- One of three gears that pass torque from a small motor's sun gear to a carrier, inside a fixed ring gear.
- Sun: 17 teeth, module 0.5, 20° pressure angle, 8.5 mm wide. Ring: 55 teeth, 9.5 mm wide. Distance from the sun's axis to this gear's axis: 9 mm.
- Turns on a 3 mm pin with a needle cage of 3 × 5 × 7, whose needles run directly in this part. Radial play 0.004 to 0.014 mm.
- Sits between two washers of 7 mm diameter whose faces are 8.3 mm apart.
- Load: 52 N tangential at each of its two meshes when the motor stalls.
- Speed: 15,000 rpm on its pin, in lithium grease.
- 1,200 a year.

The centre distance fixes the teeth: 2 × 9/0.5 − 17 = 19. The tip diameter is 10.5 mm. The needles run straight in the bore. It must therefore be as hard as a bearing ring.

I use 16MnCr5, hobbed and then case-hardened 0.2 mm deep to 60 HRC. The wall between bore and tooth root is 1.6 mm, so a tough core remains between the two hard skins. The race and both faces are ground afterwards, the bore to 5.008 mm.

A width of 8 mm leaves 0.3 mm of end play between the washers. At stall, 52 N on an 8 mm tooth of module 0.5 bends its root with about 45 MPa. That is low, even though each tooth is loaded from both sides in turn.

The model, in CadQuery:

```python
"""Planet."""

import math
import cadquery as cq

EDGE = 0.3  # broken edge
MODULE, PRESSURE_ANGLE, BACKLASH = 0.5, 20, 0.04
PLANET_TEETH = 19
PLANET_W = 8
NEEDLE_D = 5
NEEDLE_PLAY = 0.008


def polar(r, clock):
    return (r * math.cos(math.radians(clock)), -r * math.sin(math.radians(clock)))


def tooth_flank(teeth, thickness, radii):
    """Radius and half angle of an involute tooth, at each of the radii."""
    pitch_r = MODULE * teeth / 2
    base_r = pitch_r * math.cos(math.radians(PRESSURE_ANGLE))

    def involute(r):
        angle = math.acos(min(base_r / r, 1))
        return math.tan(angle) - angle

    return [(r, math.degrees(thickness / 2 / pitch_r + involute(pitch_r) - involute(r))) for r in radii]


def toothed(teeth, flank):
    """A toothed outline with a tooth on +x."""
    (root_r, root_half), (tip_r, tip_half), pitch = flank[0], flank[-1], 360 / teeth
    outline = cq.Workplane("XY").moveTo(*polar(root_r, -root_half))
    for clock in (k * pitch for k in range(teeth)):
        outline = (
            outline.spline([polar(r, clock - half) for r, half in flank[1:]], includeCurrent=True)
            .threePointArc(polar(tip_r, clock), polar(tip_r, clock + tip_half))
            .spline([polar(r, clock + half) for r, half in flank[-2::-1]], includeCurrent=True)
            .threePointArc(polar(root_r, clock + pitch / 2), polar(root_r, clock + pitch - root_half))
        )
    return outline.close()


def tooth_gaps(teeth, width):
    """What the hob takes off a blank: full-depth teeth remain, whose flanks flare into the root."""
    radii = [MODULE * (teeth / 2 + step) for step in (-1.25, -1.1, -0.85, -0.45, -0.1, 0.25, 0.6, 1.1)]
    flank = tooth_flank(teeth, math.pi * MODULE / 2 - BACKLASH, radii)
    flared = [(r, half + math.degrees(flare * MODULE / r)) for (r, half), flare in zip(flank, (0.4, 0.15, 0.03))]
    return toothed(teeth, flared + flank[len(flared):]).moveTo(0, 0).circle(MODULE * teeth).extrude(width)


PLANET_D, PLANET_BORE = MODULE * (PLANET_TEETH + 2), NEEDLE_D + NEEDLE_PLAY

planet = (
    cq.Workplane("XY")
    .circle(PLANET_D / 2)
    .circle(PLANET_BORE / 2)
    .extrude(PLANET_W)
    .faces("|Z")
    .edges()
    .chamfer(EDGE)
    .cut(tooth_gaps(PLANET_TEETH, PLANET_W))
)

result = planet
```
